Rear half of the tilting camera ball in an aircraft's turret. The origin is the ball's centre: x along the tilt axis, y toward the lenses, z up, in mm.

- The ball turns between two cheeks at x = ±61, under a roof 91.5 above the axis.
- On each side a metal hub sits inside: flange 34 across, spigot 16, four M3 threads on a 26 circle.
- The front half joins at y = 22 with four M3 screws at x = ±53, z = ±45.
- A camera shelf is screwed on at x = ±25, y = −44, z = −47. The cameras reach back to y = −58, within 43 of the middle and 30 of the axis. They weigh 0.4 kg; landings bring 5 g.
- A fixed 3 mm pin stands in each cheek, 26 above the axis, and reaches in to x = ±58. Tilt is 20° up to 120° down. A hand must not turn the ball more than about 5° beyond, or the camera lead winds up.
- Rain and sun; 30 a year.

Cameras weighing 0.4 kg at 5 g load the shell with only 20 N, so it can be thin. What it needs is a round outside, grooves in its flanks and bosses inside, and printed PA12 gives that without a tool.

The outside is a sphere of 90 mm radius, cut flat at x = ±60. That leaves 1.5 mm under the roof and 1 mm beside each cheek. The round wall is 2.2 mm. The flanks are 4 mm, because they hold the hubs and the stops.

Each hub's spigot fits a 16.15 mm bore, and its four screws are sunk 1.8 mm so that their heads pass the cheek. The pins run in arc grooves 4 mm wide and 2.5 mm deep, which leaves 1.5 mm of flank. The grooves end so that the ball stops at 23° up and 123° down, just beyond the working range.

Bosses of 10 and 11 mm take heat-set M3 inserts for the front half and the shelf, as both come off for work on the cameras.

The model, in CadQuery:

```python
"""Ball shell."""

import math
import cadquery as cq

SIDES = (1, -1)  # port, starboard
GAP = 0.15  # bond line
BALL_R = 90
BALL_HALF = 60
BALL_WALL, BALL_SIDE, BALL_SPLIT, BALL_SCREW = 2.2, 4, 22, (53, 45)
SHELF_YS = (-44, 40)
SHELF_SCREW = (25, -47)
YOKE_GAP = 1
YOKE_CHEEK = 5
TILT_X = BALL_HALF + YOKE_GAP + YOKE_CHEEK  # where the stop pins' outer ends lie, inside the hollow cheeks
TILT_HUB_SPIGOT = 16
TILT_HUB_PCD = 26
TILT_RANGE, TILT_OVERRUN = (-120, 20), 2  # the controller's range, and how far the stop grooves run beyond each end
STOP_PIN, STOP_R, STOP_PLAY = (3, 8), 26, 0.5  # a dowel in each cheek runs in a groove in the ball's flank, so an unpowered ball can't wind up its lead


def polar(radius, degrees):
    return (radius * math.cos(math.radians(degrees)), radius * math.sin(math.radians(degrees)))


def pegs(d, points, y, length):
    """The cylinders that run from points at y along -Y."""
    return cq.Workplane("XZ", origin=(0, y, 0)).pushPoints(points).circle(d / 2).extrude(length)


def ring_of(count, diameter, start=45):
    return [polar(diameter / 2, start + 360 * k / count) for k in range(count)]


BALL_SCREWS = [(sx * BALL_SCREW[0], sz * BALL_SCREW[1]) for sx in SIDES for sz in SIDES]
SHELF_SCREWS = [(s * SHELF_SCREW[0], SHELF_SCREW[1]) for s in SIDES]
SHELF_BACK = SHELF_YS[0]
HUB_SCREW_SINK = 1.8
TILT_HUB_SCREWS = ring_of(4, TILT_HUB_PCD)


def ball_body(inset=0.0):
    r = BALL_R - inset
    half = BALL_HALF - (BALL_SIDE if inset else 0)
    rim = math.sqrt(r**2 - half**2)
    return (
        cq.Workplane("XZ")
        .moveTo(-half, 0)
        .lineTo(-half, -rim)
        .threePointArc((0, -r), (half, -rim))
        .lineTo(half, 0)
        .close()
        .revolve(360, (0, 0), (1, 0))
    )


front = cq.Workplane("XZ", origin=(0, BALL_SPLIT, 0)).rect(3 * BALL_R, 3 * BALL_R).extrude(-2 * BALL_R)

shell = (
    ball_body()
    .cut(ball_body(BALL_WALL))
    .union(pegs(10, BALL_SCREWS, BALL_SPLIT, 10))
    .union(pegs(11, SHELF_SCREWS, SHELF_BACK, 40).intersect(ball_body(1)))
    .cut(front)
    .cut(pegs(4, BALL_SCREWS, BALL_SPLIT, 10))
    .cut(pegs(4, SHELF_SCREWS, SHELF_BACK, 9))
    .cut(cq.Workplane("YZ").circle((TILT_HUB_SPIGOT + GAP) / 2).extrude(BALL_R, both=True))
)

for flank in (">X", "<X"):
    shell = (
        shell.faces(flank)
        .workplane(origin=(0, 0, 0))
        .pushPoints(TILT_HUB_SCREWS)
        .cboreHole(2 * 1.7, 2 * 3.1, HUB_SCREW_SINK, BALL_SIDE)
    )

(down, up), (pin_d, pin_l) = TILT_RANGE, STOP_PIN
start, end = 90 - up - TILT_OVERRUN, 90 - down + TILT_OVERRUN
middle = (start + end) / 2
inner, outer = STOP_R - pin_d / 2 - STOP_PLAY, STOP_R + pin_d / 2 + STOP_PLAY
groove = (
    cq.Workplane("YZ", origin=(TILT_X - pin_l - STOP_PLAY, 0, 0))
    .moveTo(*polar(outer, start))
    .threePointArc(polar(outer, middle), polar(outer, end))
    .tangentArcPoint(polar(inner, end), relative=False)
    .threePointArc(polar(inner, middle), polar(inner, start))
    .tangentArcPoint(polar(outer, start), relative=False)
    .close()
    .extrude(BALL_SIDE)
)
shell = shell.cut(groove).cut(groove.mirror("YZ"))

result = shell
```
